Mount a robot's shoulder motor, and its cover, on a cast cheek. Datum: the cheek's face, on the shoulder axis, y up.

Cheek: 220 mm round, bore 160 H7; M5 threads at radius 102.5, every 15° from -15° to 195°, and at (±14, -91).

Motor: 13 kg, 130 mm square, pilot 110, four M8 screws on 145 mm at 45°. Its face stands 20 mm off the cheek, its axis within 0.03 mm of the bore's. Peak torque 18 N·m.

Cover: 2 mm sheet, outside radius 96 about the axis, then straight flanks to 6 mm corners centred at (±82, -96). Its edge stands 5 mm off the cheek. Eight M4 screws enter 14.5 mm off the cheek, at 12, 45, 135 and 168°, and on each flank 27 and 82 mm below the round.

Splashed water outside, gear grease in the cheek's bore. 150 a year.

The motor's axis must follow the bore within 0.03 mm, so one piece carries both fits: a 160 mm spigot, 5 mm long, and a 110 mm bore, finished in one set-up. That alone is not enough: an h6 spigot in the H7 bore can have 0.065 mm of play, and so sit 0.033 mm off. Each spigot is therefore finished to its cheek's measured bore, and each 110 mm bore to its motor's measured pilot, with 0.005 to 0.02 mm of play. The two then shift the motor by 0.02 mm at most, which leaves 0.01 mm for the error between them. It is milled from 6061-T6 plate.

The flange is 20 mm thick, as the motor's face asks, and 25 mm with its spigot, so it is cut from 30 mm plate. The M8 threads are 16 mm deep, two diameters, which suits aluminium. Their drill goes to 19.75 mm and stays blind, since the spigot lies behind.

A rim 5 mm thick reaches out to radius 109. The cover's edge stands on it, and the fifteen M5 heads on the round lie outside the cover, 2 mm clear of its round and 0.7 mm clear of its flanks at the two end screws. The two low screws fall inside, so they sink in 10 mm pockets down to the rim.

Above the rim the body follows the cover's inside with 0.3 mm of play. Its edge takes the eight M4 threads, so the cover needs no frame of its own at this end.

Bare metal joints would let grease out and splashed water in, so the faces to cheek and motor are set in liquid gasket. On the cheek's face it also goes round the two low screws, whose holes lead into the cover. It is kept off the spigot and the 110 mm bore, which centre the motor. Before the cover goes on, the body's edge is coated over its full 15 mm, so that the gasket fills the 0.3 mm gap all the way round and shuts off the holes of the eight M4 screws. Whenever a joint is opened, the old gasket is scraped off and new is laid.

The part in build123d (millimetres):

```python
"""Shoulder motor flange. Carries the shoulder motor, and is the seat of its shroud."""

import math
from collections import namedtuple
from build123d import *

def polar(radius, angle, centre=(0, 0)):
    return (centre[0] + radius * math.cos(math.radians(angle)), centre[1] + radius * math.sin(math.radians(angle)))


def circle_of(diameter, count, start=0, centre=(0, 0)):
    return [polar(diameter / 2, start + 360 * k / count, centre) for k in range(count)]


def turned(points, angle, centre=(0, 0)):
    return [polar(math.hypot(x, y), math.degrees(math.atan2(y, x)) + angle, centre) for x, y in points]


ORIGIN = (0, 0)
PITCH = {3: 0.5, 4: 0.7, 5: 0.8, 6: 1.0, 8: 1.25, 10: 1.5, 12: 1.75}
TAP_DRILL = {3: 2.5, 4: 3.3, 5: 4.2, 6: 5.0, 8: 6.8, 10: 8.5, 12: 10.2}
CLEAR = {3: 3.4, 4: 4.5, 5: 5.5, 6: 6.6, 8: 9, 10: 11, 12: 13.5}
THREAD_DEPTH = {4: 10, 5: 12, 6: 15, 8: 21, 10: 22, 12: 24}
PILOT_PLAY = 0.02
LARGE_DOWEL = (8, 20, 12)
Servo = namedtuple("Servo", "frame length pilot pcd screw shaft shaft_length end_screw brake")
SHOULDER_SERVO = Servo(130, 228, 110, 145, 8, 22, 55, 8, 36)
Reducer = namedtuple("Reducer", "od flange pilot pilot_length body body_length output length pcd count screw out_pcd out_count out_screw out_turn dowel dowel_at sleeve ratio")
SHOULDER_REDUCER = Reducer(189, 18, 160, 32, 158, 40, 130, 48, 175, 16, 8, 100, 12, 12, 0, LARGE_DOWEL, polar(34, 15), 38, 141)
MOTOR_THREAD = 16
SHROUD_T = 2
SHOULDER_OUTLINE = [(0, 0, 96), (-82, -96, 6), (82, -96, 6)]
FLANGE_R, FLANGE_RIM, FLANGE_T, FLANGE_SPIGOT = 109, 5, 20, 5
FLANGE_SCREWS = [polar(102.5, a) for a in range(-15, 196, 15)]
FLANGE_LOW_SCREWS = [(-14, -91), (14, -91)]
SHROUD_TOP_SCREWS, SHROUD_LOW_SCREWS, SHROUD_SCREW_Z = (12, 45, 135, 168), (27, 82), 14.5


def prism(sketch, z0, z1, plane=Plane.XY, mode=Mode.ADD):
    extrude([plane.offset(z0) * face for face in sketch.faces()], amount=abs(z1 - z0), dir=plane.z_dir * (1 if z1 > z0 else -1), mode=mode)


def rounds(points, d, z0, z1, plane=Plane.XY, mode=Mode.ADD):
    with Locations(*[plane.location * Pos(x, y, (z0 + z1) / 2) for x, y in points]):
        Cylinder(d / 2, abs(z1 - z0), mode=mode)


def holes(points, d, z0, z1, plane=Plane.XY):
    rounds(points, d, z0, z1, plane, Mode.SUBTRACT)


def tapped(points, d, z, way, plane=Plane.XY, depth=0):
    """Blind threads from the face at z, along way (1 or -1)."""
    depth = depth or THREAD_DEPTH[d]
    holes(points, d, z - way, z + way * depth, plane)
    holes(points, TAP_DRILL[d], z, z + way * (depth + 3 * PITCH[d]), plane)


def disc(radius, at=ORIGIN):
    with BuildSketch() as sketch:
        with Locations(at):
            Circle(radius)
    return sketch.sketch


def tangents(circles):
    """For each circle of an outline: the direction of the outward normal where the outline meets it and leaves it."""
    leave = [math.degrees(math.atan2(v - y, u - x) - math.acos((r - s) / math.hypot(u - x, v - y))) for (x, y, r), (u, v, s) in zip(circles, circles[1:] + circles[:1])]
    return [(leave[k - 1], leave[k - 1] + (leave[k] - leave[k - 1]) % 360) for k in range(len(circles))]


def wrapped(circles, grow=0):
    """The outline drawn round the circles, counter-clockwise."""
    arcs = [[polar(r + grow, a, (x, y)) for a in (meet, (meet + leave) / 2, leave)] for (x, y, r), (meet, leave) in zip(circles, tangents(circles))]
    with BuildSketch() as sketch:
        with BuildLine():
            for arc, following in zip(arcs, arcs[1:] + arcs[:1]):
                ThreePointArc(*arc)
                Line(arc[2], following[0])
        make_face()
    return sketch.sketch


def facing(point, angle, z):
    """An upright plane through the point at height z, whose normal points along the angle."""
    return Plane(origin=(*point, z), x_dir=(*polar(1, angle + 90), 0), z_dir=(*polar(1, angle), 0))


def hollow_corners(sketch):
    """The vertices at which an outline turns sharply."""
    edges = sketch.edges()
    kink = lambda v: [e.tangent_at(0 if (e @ 0 - Vector(v)).length < 1e-4 else 1) for e in edges if min((e @ t - Vector(v)).length for t in (0, 1)) < 1e-4]
    return [v for v in sketch.vertices() if len(t := kink(v)) == 2 and abs(t[0].dot(t[1])) < 0.999]


def motor_screws(servo, angle=0):
    return circle_of(servo.pcd, 4, 45 + angle)


def shroud_screw_planes(grow):
    """Where the screws stand round the root of the shoulder shroud."""
    sides = [(a, way * along) for a, way in zip(tangents(SHOULDER_OUTLINE)[0], (-1, 1)) for along in SHROUD_LOW_SCREWS]
    return [facing(turned([(SHOULDER_OUTLINE[0][2] + grow, along)], a)[0], a, SHROUD_SCREW_Z) for a, along in (*((a, 0) for a in SHROUD_TOP_SCREWS), *sides)]


SEAT_PLAY = 0.3  # filled with liquid gasket, in which the faces to cheek and motor are set too


def flange_rim():
    with BuildSketch() as rim:
        add([disc(FLANGE_R), wrapped(SHOULDER_OUTLINE)])
        fillet(hollow_corners(rim.sketch_local), 12)
    return rim.sketch


with BuildPart() as flange:
    prism(flange_rim(), 0, FLANGE_RIM)
    prism(wrapped(SHOULDER_OUTLINE, -SHROUD_T - SEAT_PLAY), FLANGE_RIM, FLANGE_T)
    rounds([ORIGIN], SHOULDER_REDUCER.pilot, -FLANGE_SPIGOT, 0)
    holes([ORIGIN], SHOULDER_SERVO.pilot + PILOT_PLAY, -FLANGE_SPIGOT, FLANGE_T)
    holes(FLANGE_SCREWS + FLANGE_LOW_SCREWS, CLEAR[5], 0, FLANGE_T)
    holes(FLANGE_LOW_SCREWS, 10, FLANGE_RIM, FLANGE_T)
    tapped(motor_screws(SHOULDER_SERVO), 8, FLANGE_T, -1, depth=MOTOR_THREAD)
    for plane in shroud_screw_planes(-SHROUD_T - SEAT_PLAY):
        tapped([ORIGIN], 4, 0, -1, plane)

result = flange.part
```
